A cable receptacle carries four signal pins on a 4 mm square; this is the pin, 80,000 a year.

All depths are from the receptacle's rim. The pin is pressed in from behind, through a 1.98 hole in a floor that lies between 13.15 and 16.4. The hole's rear edge is rounded 0.2. Behind the floor is an open cup to depth 25. The mating plug's face comes to rest at 12. Its holes are 1.8 wide with a small funnel, and behind them two spring leaves made for a 1.57 pin grip at depth 9.6. They need at least 1.5 mm of wipe on the full diameter.

The receptacle's keys engage the plug from depth 1, and the pin must not meet the plug before they have aligned it. Drawing the plug off pulls the pin forward.

A stripped wire, under 1.2 across, is soldered on from behind, clear of the cup and no further back than 29.5. Resin then covers the joint. The current is under 1 mA, in damp air.

Everything on this pin is round, so I cold-head it from 2 mm brass C260 wire, which wastes no metal in chips at 80,000 a year. A gold finish keeps the contact good at under 1 mA.

The mating end is 1.57 across with a bullet nose 1.3 long. Its tip stands at depth 5.6, so the keys have 4.6 mm of engagement before it reaches the plug's face. The full diameter wipes the leaves over 9.6 − 5.6 − 1.3 = 2.7 mm.

The 2.0 shank is the wire's own size and presses into the 1.98 hole; a rolled knurl adds grip. Behind it a shoulder, 3.0 across and 0.8 thick, lands on the cup's floor and takes the pull of the leaving plug. At 1.5 times the wire it is a modest upset, and it leaves 1 mm to the next pin's shoulder.

The rear runs out to depth 29, 4 mm beyond the cup, with a solder bore 1.2 wide and 3.5 deep.

The model, in OpenSCAD:

```openscad
// Pin contact.

$fn = 96;

BORE_L = 12;
GLAND_L = 1.15;
FLOOR_AT = BORE_L + GLAND_L;
RECEPTACLE_L = 25;
CUP_AT = 16.4;
TAIL_L = 4;
BARREL_L = 3.5;

// size 16, round, with a bullet nose
PIN_D = 1.57;
PIN_AT = 5.6;
POINT_L = 1.3;

SHANK_D = 2;
TAPER_L = 0.6;
SHOULDER_D = 3;
SHOULDER_T = 0.8;
SHOULDER_EDGE = 0.2;
BARREL_BORE = 1.2;

// Points of a quarter arc; radii are [x, y].
function arc(centre, radii, from, to) =
    let (steps = $fn / 4)
    [for (i = [0 : steps])
        let (a = from + (to - from) * i / steps)
        centre + [radii[0] * cos(a), radii[1] * sin(a)]];

// Half of the pin: nose, the shank that is pressed in (drawn without its knurl),
// the shoulder that stops it, and the barrel.
module pin_section() {
    end = RECEPTACLE_L + TAIL_L;
    shank = SHANK_D / 2;
    shoulder = [CUP_AT, CUP_AT + SHOULDER_T];
    e = SHOULDER_EDGE;
    rim = SHOULDER_D / 2 - e;

    polygon(concat(
        // nose
        arc([0, -PIN_AT - POINT_L], [PIN_D / 2, POINT_L], 0, 90),
        // barrel
        [
            [0, BARREL_L - end],
            [BARREL_BORE / 2, BARREL_L - end],
            [BARREL_BORE / 2, -end],
            [shank, -end]
        ],
        // shoulder, with rounded rims and roots
        arc([shank + e, -shoulder[1] - e], [e, e], 180, 90),
        arc([rim, -shoulder[1] + e], [e, e], -90, 0),
        arc([rim, -shoulder[0] - e], [e, e], 0, 90),
        arc([shank + e, -shoulder[0] + e], [e, e], 270, 180),
        // shank and its taper
        [
            [shank, -FLOOR_AT],
            [PIN_D / 2, TAPER_L - FLOOR_AT]
        ]
    ));
}

module pin() {
    rotate_extrude()
        pin_section();
}

pin();
```
